Two upright steel tubes, 26.9 mm in diameter with their axes 310 mm apart, form the sides of a small table's base, and this part alone ties them together and keeps them parallel. Its axis lies 96 mm above the floor, while the uprights begin to bend into their feet at 75 mm. A sideways push can load it with at most 38 N m, the point at which the table tips with its load on the far edge; the base is used indoors and wiped daily, and 10,000 are needed a year.

I use the uprights' own stock, 26.9 × 1.2 mm mild steel tube, so there is one size to buy and the joint is tube to equal tube. Its section modulus is 596 mm³, so 38 N m gives 64 MPa. At 96 mm its underside is 7 mm above the start of the bends, which leaves it on straight tube.

After sawing to 298 mm, both ends are coped with a cutter of the tube's own diameter, so they wrap round the uprights for welding. The saw cut ends the horns of each cope 6 mm short of the upright's axis. They keep their full wall there instead of running out to a thin edge that would burn away.

Welding closes the hollow at both ends, so a 3 mm hole in the underside vents it where it isn't seen. The finish is powder coat, applied after welding.

The part in CadQuery (millimetres):

```python
"""Cross tube. Along x, coped to the uprights, vented underneath."""

import cadquery as cq

TUBE_D = 26.9  # EN 10220 size
WALL = 1.2
SPACING = 310
COPE_SETBACK = 6  # the horns of the cope end at full wall thickness
VENT_D = 3
BORE_R = TUBE_D / 2 - WALL
CROSS_L = SPACING - 2 * COPE_SETBACK

uprights = (
    cq.Workplane("XY")
    .rarray(SPACING, 1, 2, 1)
    .circle(TUBE_D / 2)
    .extrude(TUBE_D, both=True)
)
vent = cq.Workplane("XY").circle(VENT_D / 2).extrude(-TUBE_D)

tube = (
    cq.Workplane("YZ")
    .circle(TUBE_D / 2)
    .circle(BORE_R)
    .extrude(CROSS_L / 2, both=True)
    .cut(uprights)
    .cut(vent)
)

result = tube
```
